Design the torso-side half of a toy robot's left upper arm. Datum: shoulder pivot, in the arm's seam plane; y up along the arm, x aft; mm.

- Outer half: its post at the pivot, 4.6 across with a pilot hole for a 2.2 screw, passes the seam by 1. A hollow 3.8 peg at (0.5, -21.7) passes it by 2. It has a 0.8 lip.
- Shoulder: the arm spreads about the x axis in the seam plane, in two walls with 6.6 bores, from x 6.8 to 8.1 on each side, with room beyond them to 8.9. Between them it swings out through a slot 12.6 wide. Travel -4 (inward) to 90°; at -4° this half's neck rests on a post 2.4 across, 11 below the axis and 6.9 in from it.
- A rubber block, 9 along x and 5 wide, brakes the arm 9 from that axis, on this side.
- Elbow at (0, -34): the forearm's fork is 9.2 wide inside and its pin 6.1 across. An O-ring, 6 bore and 2 cord, goes round the pin, centred on the seam and squeezed by a fifth. Travel 0 to 90°. This half stops it at both ends on the forearm, whose top lies 6 below the elbow and slopes down at 45° ahead of x -3.4.
- Loads: 28 N mm at the shoulder, 15 at the elbow.
- 200,000 a year.

The shoulder axis lies in the seam, so each half carries half of a drum and half of each stub, and both pull straight from a simple mould. I use ABS with 1.5 mm walls.

The drum is 18 mm across, to meet the rubber at 9 mm, and 11.2 mm wide, which leaves 0.7 mm on each side in the slot. The stubs are 6.4 mm across, 0.2 mm under their bores, and end at x ±8.5. One screw at the pivot clamps the halves where the load is. Its 4.6 mm well opens in the braked surface, but the rubber is 9 mm long and still bears on both sides of it.

Lower down, a tube takes the outer half's hollow peg, and a rebate takes its lip. The forearm's fork keeps the elbow end shut, so no second screw is needed there.

The knuckle is 4.45 mm deep from the seam, 0.15 mm short of the fork. Its bore is 6.3 mm, with half of the O-ring's groove at the seam: 6.1 + 2 x 1.6 = 9.3 mm across and 1.3 mm deep along the pin. With the arm straight, the knuckle's heel lands on the forearm's top behind the fork; at 90° the arm's lower front edge, at (-9.5, -27.1), lands on the forearm's slope.

The part in build123d (millimetres):

```python
"""Left inner upper arm."""

import math
from functools import cache
from build123d import *

WALL = 1.5
DRAFT = 1.0
PAST = 2.5  # a half body runs on this far past its parting, and is trimmed there
SCREW_D, PILOT_D, CLEAR_D = 2.2, 1.8, 2.4
BOSS_D = 4.6
WELL_D = 4.6
SPIGOT, SEAT = 1.0, 2.4  # a boss enters its well's tube by SPIGOT; the screw's head bears SEAT off the parting
LIP, RIM = 0.8, 0.9  # the inner edge of one shell stands so far into a rebate in the other, which keeps so thick a rim
DOWEL_D, DOWEL_LENGTH = 3.8, 2  # a hollow dowel ties two shells where they have no screw
PLAY = 0.2
ELBOW_RING = (6, 2)
SQUEEZED = 0.8  # what is left of a cord's or pad's thickness
UPPER_ARM_LENGTH = 34
FOREARM_LENGTH = 34
ARM_HEAD_D, ARM_HEAD_HALF, STUB_D, STUB_END = 18, 5.6, 6.4, 8.5
ELBOW_D = 13.2
KNUCKLE_HALF = 4.6
ELBOW_PIN_D, ELBOW_GROOVE = 6.1, 1.3  # the pin at its middle, and half the width of the groove for its O-ring
UPPER_ARM_ROWS = [(-27.1, 0.02, -9.5, 8.5, 9.6, 2), (-25.1, 0, -11.5, 10.4, 10.8, 2.4), (-19, 0, -8.8, 10.4, 10.6, 2.4), (-16.8, 0, -5.9, 5.9, 6.4, 2), (-4, -0.03, -5, 5, 5.4, 2)]
FOREARM_ROWS = [(-FOREARM_LENGTH, 0.02, -8.6, 8.8, 8.2, 2.5), (-26, 0, -10.6, 11.2, 10.2, 3), (-15.1, 0, -12.5, 12.5, 11.9, 3.5), (-6, -0.02, -3.4, 12, 10.6, 2.4)]
UPPER_ARM_LIPS, UPPER_ARM_DOWEL = [(-14, 14, -24.8, -6.8)], (0.5, -21.7)


def curve_through(frame):
    """The smooth curve that a frame of points pulls into shape."""
    degree = min(3, len(frame) - 1)
    spans = len(frame) - degree
    return Edge.make_bspline(frame, [0] * degree + list(range(spans + 1)) + [spans] * degree, degree)


def eased(frame, t):
    """The point at t (0 to 1) on that curve."""
    degree = min(3, len(frame) - 1)
    spans = len(frame) - degree
    knots = [0] * degree + list(range(spans + 1)) + [spans] * degree
    k = min(int(t * spans), spans - 1)
    points = list(frame[k:k + degree + 1])
    for r in range(1, degree + 1):
        for j in range(degree, r - 1, -1):
            share = (t * spans - knots[j + k]) / (knots[j + k + degree + 1 - r] - knots[j + k])
            points[j] = points[j - 1] * (1 - share) + points[j] * share
    return points[degree]


def sunk(point, normals, depth):
    """The point that lies depth behind each of the facets that meet there."""
    mean = sum(normals, Vector()).normalized()
    a, b, c = (sum((n * n.dot(e) for n in normals), e * 0.08) for e in (Vector(1, 0, 0), Vector(0, 1, 0), Vector(0, 0, 1)))
    goal = sum(normals, mean * 0.08) * -depth
    return point + Vector(goal.dot(b.cross(c)), a.dot(goal.cross(c)), a.dot(b.cross(goal))) / a.dot(b.cross(c))


def hull(rings, wall=0.0, creases=(), blends=None):
    """Half of a sculpted body, lofted along Y through rings of points that run from rim to rim, and carried on past the parting.
    wall: how far inside the skin (outside, if negative); creases: rings with a sharp edge; blends: each ring's corner size, if it has facets."""
    net = [[Vector(p) for p in ring] for ring in rings]
    last, width = len(net) - 1, len(net[0])
    if wall:
        facet = {(i, j): (net[i + 1][j + 1] - net[i][j]).cross(net[i + 1][j] - net[i][j + 1]).normalized() for i in range(last) for j in range(width - 1)}
        ends = {i: (net[i][width // 2] - net[i][0]).cross(net[i][-1] - net[i][0]).normalized() * way for i, way in ((0, -1), (last, 1))}
        moved = [[sunk(p, [facet[k] for k in ((i - 1, j - 1), (i - 1, j), (i, j - 1), (i, j)) if k in facet] + [ends[i]] * 2 if i in ends else
                       [facet[k] for k in ((i - 1, j - 1), (i - 1, j), (i, j - 1), (i, j)) if k in facet], wall) for j, p in enumerate(ring)] for i, ring in enumerate(net)]
        for i, normal in ends.items():
            moved[i] = [p - normal * ((p - net[i][0]).dot(normal) + wall) for p in moved[i]]
        net = moved
    frames, past = [], PAST + wall / 2
    for i, ring in enumerate(net):
        frame = ring[1:-1]
        if blends:
            size = max(blends[i] - wall / 3, 0.4)
            frame = [b + (q - b) * min(size / max((q - b).length, 0.01), 0.33) for a, b, c in zip(ring, ring[1:], ring[2:]) for q in (a, b, c)]
        rim = lambda p, q, z: p + (q - p) * ((z - p.Z) / (q.Z - p.Z))
        frames.append([rim(ring[0], ring[1], -past), rim(ring[0], ring[1], 0), *frame, rim(ring[-1], ring[-2], 0), rim(ring[-1], ring[-2], -past)])
    wire = lambda frame: Wire([curve_through(frame), Edge.make_line(frame[-1], frame[0])])
    faces, marks = [Face(wire(frames[0])), Face(wire(frames[-1]))], [0, *creases, last]
    for a, b in zip(marks, marks[1:]):
        steps = 1 if b - a == 1 else 2 * (b - a) + 2
        faces += Shell.make_loft([wire([eased(column, k / steps) for column in zip(*frames[a:b + 1])]) for k in range(steps + 1)]).faces()
    return Solid(Shell(faces)).fix()


def ring(y, points, lean=0.0):
    """A ring at height y through (x, z) points; lean tilts it for draft."""
    return [(x, y + lean * z, z) for x, z in points]


def outline(corners, z=0.0, inset=0.0, r=0.0):
    """A closed outline at height z, set in by inset. A corner is (x, y), rounded by r, or (x, y, its own radius)."""
    points = [Vector(c[0], c[1], z) for c in corners]
    hand = math.copysign(1, sum(a.X * b.Y - b.X * a.Y for a, b in zip(points, points[1:] + points[:1])))
    turns = []
    for corner, a, b, c in zip(corners, points[-1:] + points[:-1], points, points[1:] + points[:1]):
        u, v = (b - a).normalized(), (c - b).normalized()
        b += Vector(0, 0, hand).cross(u + v) * (inset / (1 + u.dot(v)))
        radius = corner[2] if len(corner) > 2 else r
        radius = radius and max(radius - inset * math.copysign(1, u.cross(v).Z * hand), 0.15)
        reach = radius * math.tan(math.radians(u.get_angle(v)) / 2)
        turns.append((b - u * reach, u, b + v * reach))
    edges = []
    for (start, way, end), following in zip(turns, turns[1:] + turns[:1]):
        edges += [Edge.make_tangent_arc(start, way, end)] if (end - start).length > 1e-6 else []
        edges.append(Edge.make_line(end, following[0]))
    return Wire(edges)


def stack(corners, *levels, r=0.0):
    """An outline carried through levels (z, inset)."""
    return Solid.make_loft([outline(corners, z, inset, r) for z, inset in levels], ruled=True)


def prism(corners, z0, z1, draft=DRAFT, r=0.0, inset=0.0):
    """An outline at z0, drawn to z1 and narrowing by draft degrees."""
    return stack(corners, (z0, inset), (z1, inset + abs(z1 - z0) * math.tan(math.radians(draft))), r=r)


def rect(x0, x1, y0, y1):
    return [(x0, y0), (x1, y0), (x1, y1), (x0, y1)]


def box(x0, x1, y0, y1, z0, z1):
    return Solid.make_box(x1 - x0, y1 - y0, z1 - z0, Plane((x0, y0, z0)))


def turned(profile, at=(0, 0)):
    """A round body about an upright axis at (x, y), from (diameter, z) steps."""
    points = [(0, 0, profile[0][1]), *((d / 2, 0, z) for d, z in profile if d), (0, 0, profile[-1][1])]
    return Pos(*at) * Solid.revolve(Face(Wire.make_polygon(points)), 360, Axis((0, 0, 0), (0, 0, 1)))


def post(at, d, z0, z1, draft=0.6):
    """A boss or core pin, d across at its tip z0 and growing by its draft toward z1."""
    return turned([(d, z0), (d + 2 * abs(z1 - z0) * math.tan(math.radians(draft)), z1)], at)


def polar(radius, angle, about=(0, 0)):
    return about[0] + radius * math.cos(math.radians(angle)), about[1] + radius * math.sin(math.radians(angle))


def height(body, x, y):
    """How high a body stands over the point (x, y)."""
    return max((p.Z for p, _ in body.find_intersection_points(Axis((x, y, 0), (0, 0, 1)))), default=0)


def below(z=0.0):
    return box(-300, 300, -300, 300, z - 100, z)


def along_x(profile, y=0.0, z=0.0):
    """A round body about an axis along X, from (diameter, x) steps."""
    return Pos(0, y, z) * Rot(0, 90, 0) * Rot(0, 0, 20) * turned(profile)


def shifted(corners, by):
    return [(c[0] + by[0], c[1] + by[1], *c[2:]) for c in corners]


def boss(at, tip=-SPIGOT, root=40):
    return post(at, BOSS_D, tip, root)


def pilot(at, tip, end, d=PILOT_D):
    """The hole for a tapping screw, with a lead-in and its core pin's draft."""
    return turned([(d + 0.5, tip - 0.5), (d + 0.5, tip), (d, tip + 0.3), (d - 0.021 * (end - tip), end)], at)


def under(skin, at, radius=1.2):
    """How far a core pin may reach toward the skin."""
    return min(height(skin, *polar(radius, a, at)) for a in (0, 90, 180, 270)) - 1.2


def pilot_under(skin, at, tip=-SPIGOT):
    """A pilot hole, cored up to just under the skin."""
    return pilot(at, tip, min(under(skin, at), tip + 18))


def well(at, tip=0.0):
    return post(at, WELL_D, tip + SEAT, 45)


def well_floor(at, tip=0.0, play=CLEAR_D - SCREW_D):
    """The nest for the boss, and the screw's way through, each wider by play."""
    nest, clear = BOSS_D + play, SCREW_D + play
    return turned([(nest + 0.1, tip - 1), (nest, tip + SPIGOT), (clear, tip + SPIGOT), (clear, tip + SEAT + 0.5)], at)


def dowel_post(at, root=40):
    return turned([(DOWEL_D - 0.5, -DOWEL_LENGTH), (DOWEL_D, 0.3 - DOWEL_LENGTH), (DOWEL_D + 0.018 * (root + DOWEL_LENGTH), root)], at)


def dowel_tube(at):
    return post(at, DOWEL_D + 2.2, -0.5, 40, 0.5)


def dowel_bore(skin, at, play=0.1):
    bore, end = DOWEL_D + play, under(skin, at, DOWEL_D / 2)
    return turned([(bore + 0.5, -0.5), (bore + 0.5, 0), (bore, 0.3), (bore - 0.018 * end, end)], at)


def rim_strips(skin, outside, inside, spans, z0, z1, grown=0.0):
    """Strips along a shell's rim, from outside to inside behind its skin, within the spans."""
    outer, inner = ((skin(wall) & Face.make_rect(600, 600)).face() for wall in (outside, inside))
    strips = [face for span in spans for face in ((outer - inner) & Face(outline(rect(*span), inset=-grown))).faces()]
    return [Solid.extrude(Pos(0, 0, z0) * face, (0, 0, z1 - z0)) for face in strips]


def lips(skin, wall, spans):
    return rim_strips(skin, RIM + 0.05, wall - 0.02, spans, -LIP, 0.1)


def rebates(skin, wall, spans, grown=0.0):
    return rim_strips(skin, RIM - grown, wall + 0.3 + grown, spans, -1, LIP + 0.15 + grown, 0.2 + grown)


def octagon(front, back, half, cut):
    return [(front, 0), (front + half * 0.06, half - cut), (front + cut + half * 0.06, half), (back - cut - half * 0.06, half), (back - half * 0.06, half - cut), (back, 0)]


@cache
def upper_arm_hull(wall=0.0):
    return hull([ring(y, octagon(front, back, half, cut), lean) for y, lean, front, back, half, cut in UPPER_ARM_ROWS], wall, range(1, len(UPPER_ARM_ROWS) - 1), [1.8] * len(UPPER_ARM_ROWS))


UPPER_ARM_SEAM = (upper_arm_hull, WALL, UPPER_ARM_LIPS)
ARM_ELBOW = (0, -UPPER_ARM_LENGTH)


@cache
def upper_arm_body(wall=0.0):
    r, heel = ELBOW_D / 2, FOREARM_ROWS[-1][0] + 0.03
    d, half = ARM_HEAD_D - 2 * wall, ARM_HEAD_HALF - wall
    knuckle = shifted([(-r, 12, 2), (-r, -r, r - 0.05), (1.6, -r, 2), (3, heel, 2), (9.4, heel, 2), (7.8, 12, 2)], ARM_ELBOW)
    with BuildPart() as body:
        add([upper_arm_hull(wall), prism(knuckle, -PAST - wall, KNUCKLE_HALF - 0.15 - wall, inset=wall - 0.04),
             along_x([(2, -half - 0.1), (d - 2.4, 0.15 - half), (d, 1.3 - half), (d, half - 1.3), (d - 2.4, half - 0.15), (2, half + 0.1)])])
    return body.part


def upper_arm_wells(outer):
    """The elbow's bore, with the groove that squeezes an O-ring onto the forearm's pin."""
    groove, bore = ELBOW_PIN_D + 2 * ELBOW_RING[1] * SQUEEZED, ELBOW_PIN_D + PLAY
    return [turned([(groove + 0.04, -1), (groove - 0.02, ELBOW_GROOVE), (bore, ELBOW_GROOVE), (bore + 0.14, 8)], ARM_ELBOW), *([] if outer else [well((0, 0))])]


@cache
def upper_arm_half(outer):
    skin = upper_arm_hull()
    stub = [(STUB_D + 1.2, ARM_HEAD_HALF - 0.2), (STUB_D, ARM_HEAD_HALF + 0.7), (STUB_D, STUB_END - 0.3), (STUB_D - 0.6, STUB_END)]
    with BuildPart() as room:
        add(upper_arm_body(WALL))
        add([post(ARM_ELBOW, ELBOW_D - 1.6, -1, 8), *([boss((0, 0)), dowel_post(UPPER_ARM_DOWEL)] if outer else [post((0, 0), 9, -0.5, 12), dowel_tube(UPPER_ARM_DOWEL)])], mode=Mode.SUBTRACT)
    with BuildPart() as half:
        add([upper_arm_body(), along_x([*((d, -x) for d, x in stub[::-1]), *stub])])
        add(room.part, mode=Mode.SUBTRACT)
        add(below(), mode=Mode.SUBTRACT)
        if outer:
            add([boss((0, 0), root=0), dowel_post(UPPER_ARM_DOWEL, 0), *lips(*UPPER_ARM_SEAM)])
            cuts = [pilot((0, 0), -SPIGOT, 7.6), pilot_under(skin, UPPER_ARM_DOWEL, -DOWEL_LENGTH)]
        else:
            cuts = [well_floor((0, 0)), dowel_bore(skin, UPPER_ARM_DOWEL), *rebates(*UPPER_ARM_SEAM)]
        add([*upper_arm_wells(outer), *cuts], mode=Mode.SUBTRACT)
    return half.part


part = upper_arm_half(False)
side = -1

result = part if side > 0 else part.mirror(Plane.XY)
```
